An arc chute must stay in its window in a switch housing, yet come out by hand for inspection. Two of these catches hold it, one at the top and one at the bottom.

- Each is fixed to the outside of a 1 mm steel plate, whose middle plane runs through the shaft axis and slopes at 29° to the chute's centre line. The plate has two 2.6 mm holes, 11 mm apart, 64.5 mm from the shaft axis along its slope.
- It catches the inner edge of the window, 40.5 mm in front of the axis and 27.5 mm from the centre line, and must draw the chute's shoulders against the housing.
- The chute should go in and out with 15 to 45 N.
- Side walls leave 22.4 mm of width.
- Live contacts, 3 mm thick, stand in the chute's middle plane and reach 30 mm in front of the axis. When the switch is on, blades lie on both their faces, out to about 4 mm from that plane, and reach 28.3 mm in front of the axis. Clearance: 8 mm.
- Warm and sometimes damp.
- Make 360,000 a year.

A chute that comes out without tools needs a catch that gives way to a pull. A sprung hook does this in one piece. It is stamped from hard 301 strip, 0.5 mm thick, which needs no plating in damp. The bends have 3 mm inside radii, six times the thickness, so the hard strip does not crack. The legs are bent further than they sit, which gives the holding force.

The program draws the legs free, as they are made. Legs bent only as far as they sit would just touch the edge, and about 12 N would pull the chute out, which is too little. So the bend where the legs leave the plate is 7.5°, not the 5.5° at which they sit. Raising CLIP_LIFT alone would not do, as the program keeps the flank on the edge: CLIP_FREE turns the whole leg 2° outward about that bend, hook and all. The hook then gives 1.5 mm as it passes the edge. At about 5 N/mm that is nearly 8 N on each leg and some 830 MPa at its root, which hard strip bears. With a friction of 0.25, the four legs of a chute then need roughly 20 N to go in and 25 N to come out. First samples must confirm this.

In the window, the hook's flank slopes at 32° to the direction of pull. As the leg springs outward against the window's edge, the slope draws the chute in until its shoulders bear. The hook overlaps the edge by only about 1 mm, so a firm pull releases it. Its tip turns back toward the centre line to find the window.

The clip is 22 mm wide, but a 17 mm opening leaves just two legs of 2.5 mm. They pass 7 mm to the side of the live contacts and stop about 4.4 mm in front of them, or just over 8 mm away. A full-width hook would lie only those 4.4 mm away. The closed blades lie 4.7 mm to the side of the legs' rounded tips and 6.5 mm from them in side view, which is also just over 8 mm.

CAD program (build123d, mm):

```python
"""Clip, drawn free, as it is made. Y runs outward along the sloping plate from the shaft axis; Z = 0 is the plate's middle."""

from math import radians, sin, tan
from build123d import *

PLAY = 0.1
BODY = 89
WALL = 4
WINDOW_H = 55
PLATE_T = 1
END_PLATE_OUT = 69
FAN_FROM, FAN_STEP, FAN_PLATES = 12, 4.25, 5
CLIP_T = 0.5
CLIP_W = 22
CLIP_WINDOW = 17
CLIP_BEND = 3
CLIP_FREE = 2
CLIP_ROOT, CLIP_LIFT, CLIP_HOOK, CLIP_HIGH, CLIP_LEAD, CLIP_TIP = 61, 5.5, 32, 7.5, 52, 42.5
RIVET_D = 2.5
RIVET_AT = 64.5
RIVET_SPAN = 11
INSIDE = BODY / 2 - WALL
PLATE_ANGLES = [FAN_FROM + FAN_STEP * k for k in range(FAN_PLATES)]


def both_sides(right):
    """Corners (x, y, radius) of an outline, from its right half."""
    return right + [(-x, y, r) for x, y, r in reversed(right)]


def outline(corners, holes=()):
    """A sketch from corners (x, y, radius) and holes (x, y, diameter)."""
    with BuildSketch() as s:
        Polygon(*[c[:2] for c in corners], align=None)
        for x, y, r in corners:
            if r:
                fillet(s.vertices().sort_by_distance((x, y, 0))[0], r)
        for x, y, d in holes:
            with Locations((x, y)):
                Circle(d / 2, mode=Mode.SUBTRACT)
    return s.sketch


RIVET_HOLES = [(s * RIVET_SPAN / 2, RIVET_AT, RIVET_D + PLAY) for s in (1, -1)]
FLANK, CLIP_ON = CLIP_HOOK + PLATE_ANGLES[-1], (PLATE_T + CLIP_T) / 2
CATCH = Vector(INSIDE + PLAY / 2, (WINDOW_H + PLAY) / 2).rotate(Axis.Z, -PLATE_ANGLES[-1])
FLANK_FOOT = CATCH.X - CLIP_T / 2 / sin(radians(FLANK)) + CATCH.Y / tan(radians(FLANK))
KNEE = (CLIP_ON + (CLIP_ROOT - FLANK_FOOT) * tan(radians(CLIP_LIFT))) / (1 - tan(radians(CLIP_LIFT)) / tan(radians(FLANK)))
HOOK = [(FLANK_FOOT - z / tan(radians(FLANK)), z) for z in (KNEE, CLIP_HIGH)]
CLIP_PATH = [(END_PLATE_OUT, CLIP_ON), (CLIP_ROOT, CLIP_ON), *HOOK, (CLIP_TIP, CLIP_HIGH - (HOOK[1][0] - CLIP_TIP) * tan(radians(CLIP_LEAD - PLATE_ANGLES[-1])))]
# CLIP_PATH is the clip as it sits; its legs are made turned outward about their root, hook and all, so that they press on the edge
ROOT = Vector(CLIP_ROOT, CLIP_ON)
TURNED = [ROOT + (Vector(*p) - ROOT).rotate(Axis.Z, -CLIP_FREE) for p in CLIP_PATH[2:]]
FREE_PATH = [*CLIP_PATH[:2], *[(v.X, v.Y) for v in TURNED]]
FREE_TIP = FREE_PATH[-1][0] + PLAY
CLIP = both_sides([(CLIP_WINDOW / 2, CLIP_ROOT - 2, 2), (CLIP_WINDOW / 2, FREE_TIP, 0.5), (CLIP_W / 2, FREE_TIP, 0.5), (CLIP_W / 2, END_PLATE_OUT, 1)])
plan = outline(CLIP, RIVET_HOLES)
path = FREE_PATH
t = CLIP_T
r = CLIP_BEND

with BuildPart() as p:
    with BuildSketch(Plane.YZ):
        with BuildLine():
            FilletPolyline(path, radius=r + t / 2)
        trace(line_width=t)
    extrude(amount=BODY, both=True)
    extrude(plan, BODY, both=True, mode=Mode.INTERSECT)

result = p.part
```
